Hold a display module on the front of a circuit board, and shield its glass when someone leans on the case.

Datum: the display's centre on the board's front face, x and y as seen from the rear, z toward the operator. The display is 50 (x) x 78 (y) x 5 mm, with its back at z 3.8 and its glass at z 8.8. A flat tail 5.5 mm wide leaves the middle of its +x side. The case wall is at z 9.4; under a 100 N thumb it sinks and must meet this piece before the glass.

The board is 1.6 mm thick, with 2.3 mm holes at (0, -38.5), (14, -38.5) and (±14, 38.5). At (-14, -38.5) a relay is soldered behind, so the board may be leaned on there but not pierced. Flame class V-0. No loose fasteners, please: 20,000 a year are put together by hand.

The frame is a tray with its own fixings, injection moulded in ABS V0, which melts cleanly for staking.

The display lies on a ledge 1.5 mm thick that reaches 6 mm under it, inside walls with 0.2 mm of play. Double-sided adhesive tape on the ledge keeps it from falling out. The walls rise to z 9.1, which is 0.3 mm beyond the glass and 0.3 mm short of the case wall. A wall that sinks therefore lands on the frame first. A gap in the +x side lets the tail out.

Nine feet, 2.3 mm high, pass the push to the board. Even if one foot took all 100 N on the 4.9 mm² ring round its hole, it would see 20 MPa. Five stand under the short sides: four of them continue as 2 mm pegs through the board, and the fifth stops at its face because of the relay.

The other four, without pegs, stand under the long sides at (±22.5, ±13). Without them the long sides would span 77 mm between the feet, and at the tail's gap only the ledge is left, 7.7 x 1.5 mm. If the frame takes all 100 N, half of it spread along each long side, the ledge there would see 50 x 77 / 8 = 481 N·mm, or 167 MPa, and ABS yields at about 40 MPa. With them the span at the gap is 26 mm, and the stress at most 19 MPa. The board's designer is asked to keep a circle of 5 mm on the front face clear of parts and solder at each of these four feet.

The pegs are moulded 5.3 mm long. The 3.7 mm behind the board melts into a head 3.6 mm across and 1 mm high, so no screws are needed.

The model, in CadQuery:

```python
"""Display frame, drawn where it sits in the case.

Here z runs away from the operator: the board's front face is at z 14.4,
and the display's centre is at x -14, y 0.
"""

from math import radians, tan
import cadquery as cq

DRAFT = 1
SLOPE = tan(radians(DRAFT))
PLAY = 0.2  # between moulded faces
WALL = 2.5
FASCIA_Z = 2.5
FLOOR_Z = FASCIA_Z + WALL
BOARD_T = 1.6
BOARD_TOP = 16
BOARD_Z = BOARD_TOP - BOARD_T
LCD_X = -14
LCD_Z = 5.6
LCD_W = 50
LCD_L = 78
LCD_T = 5
FRAME_WALL, FRAME_LEDGE, FRAME_GAP, FOOT_D = 1.5, 6, 0.3, 3.6
PEG_D = 2
PEG_L = 5.3
STAKE_D = 3.6
STAKE_H = 1
TAIL_W = 5.5
FEET = [(LCD_X + 14 * i, 38.5 * j) for i, j in ((-1, -1), (0, -1), (1, -1), (-1, 1), (1, 1))]
PEGS = FEET[1:]  # a relay stands behind the first foot
FEET += [(LCD_X + 22.5 * i, 13 * j) for i in (-1, 1) for j in (-1, 1)]  # no pegs; they carry the long sides, weak at the tail's gap
staked = True

seat = LCD_Z + LCD_T

# The outside narrows towards the fascia
height = seat + FRAME_WALL - FLOOR_Z - FRAME_GAP
inset = height * SLOPE
width = LCD_W + 2 * (PLAY + FRAME_WALL)
length = LCD_L + 2 * (PLAY + FRAME_WALL)
rim = cq.Sketch().rect(width - 2 * inset, length - 2 * inset).vertices().fillet(1 - inset)
back = cq.Sketch().rect(width, length).vertices().fillet(1)
frame = (
    cq.Workplane("XY", origin=(LCD_X, 0, FLOOR_Z + FRAME_GAP))
    .placeSketch(rim, back.moved(cq.Location(cq.Vector(0, 0, height))))
    .loft()
)

# The pocket for the display widens towards the fascia
depth = seat - FLOOR_Z
flare = 2 * depth * SLOPE
pocket = (
    cq.Workplane("XY", origin=(LCD_X, 0, FLOOR_Z))
    .rect(LCD_W + 2 * PLAY + flare, LCD_L + 2 * PLAY + flare)
    .extrude(depth, taper=DRAFT)
)
tail = (  # way out for the tail
    cq.Workplane("XY", origin=(LCD_X + LCD_W / 2, 0, FLOOR_Z))
    .rect(6 + flare, TAIL_W + 2 + flare)
    .extrude(depth, taper=DRAFT)
)
window = (
    cq.Workplane("XY", origin=(LCD_X, 0, seat))
    .rect(LCD_W - 2 * FRAME_LEDGE, LCD_L - 2 * FRAME_LEDGE)
    .extrude(FRAME_WALL)
    .edges("|Z")
    .fillet(3)
)
frame = frame.cut(pocket).cut(tail).cut(window)

foot = cq.Solid.makeCone(FOOT_D / 2, FOOT_D / 2 - 0.1, BOARD_Z - seat - FRAME_WALL)
frame = frame.union(
    cq.Workplane("XY", origin=(0, 0, seat + FRAME_WALL))
    .pushPoints(FEET)
    .eachpoint(lambda loc: foot.moved(loc), True)
)

# Pegs through the board, whose ends are heat-staked into heads
peg_length = BOARD_T if staked else PEG_L
peg = cq.Solid.makeCone(PEG_D / 2, PEG_D / 2 - peg_length * SLOPE, peg_length)
frame = frame.union(
    cq.Workplane("XY", origin=(0, 0, BOARD_Z))
    .pushPoints(PEGS)
    .eachpoint(lambda loc: peg.moved(loc), True)
)
if staked:
    frame = frame.union(
        cq.Workplane("XY", origin=(0, 0, BOARD_TOP))
        .pushPoints(PEGS)
        .circle(STAKE_D / 2)
        .extrude(STAKE_H)
    )

result = frame
```
